A folding leg holds up the front half of a trolley while its rear half is off. The leg ends in an open square tube, which needs a foot.

- The leg is a 50 × 50 mm tube with a 2.5 mm wall, upright in use. Its end is 292 mm below its pivot.
- The pivot is 298 mm above the floor, and the foot must clear the floor while the trolley still stands on its wheels.
- Load: up to 0.5 kN straight down, with someone leaning on the trolley.
- It stands on finished floors as well as rough ground, and must not cut into them.
- Rain and dirt should stay out of the tube.
- Quantity: 150 a year.

The bare tube end would press on the floor with a thin square edge. A flat 60 × 60 mm plate spreads 0.5 kN over 3,600 mm², about 0.14 MPa, and closes the tube as well.

It stands 5 mm proud of the tube on every side, which gives a ledge for a fillet weld all round. There is 6 mm between the leg's end and the floor. A thickness of 4 mm uses part of it and leaves 2 mm under the upright leg while the trolley is on its wheels. It is tighter on the way down: the plate's edge, 30 mm out from the leg's middle, swings past at 297.5 mm from the pivot and clears a level floor by only 0.5 mm. A 5 mm plate would catch. That is too little. The 298 mm holds for unloaded tyres; even pumped up, they flatten by a few millimetres under the trolley's weight, and a bump or a soft tyre takes more. As drawn, the foot does not reliably clear the floor, and the leg must be made 10 mm shorter. With its end 282 mm below the pivot, the plate's edge swings past at √(286² + 30²) = 287.6 mm, which leaves 10.4 mm for tyres and bumps. Once the rear half is off, the front half then sinks by up to 12 mm and leans back by about 1°, so the leg's end is cut 1° off square, higher at the rear, to set the foot flat on the floor.

Mild steel welds readily to the leg and the load is small. The piece is laser-cut with 5 mm corner radii, so it has no sharp points at ankle height. It needs no holes or bends, and is coated together with the leg.

The model, in CadQuery:

```python
"""Prop foot."""

import cadquery as cq

prop_foot_size = (60, 60, 4)

size = prop_foot_size
r = 5

result = (
    cq.Workplane("XY")
    .box(size[0], size[1], size[2], centered=(True, True, False))
    .edges("|Z")
    .fillet(r)
)
```
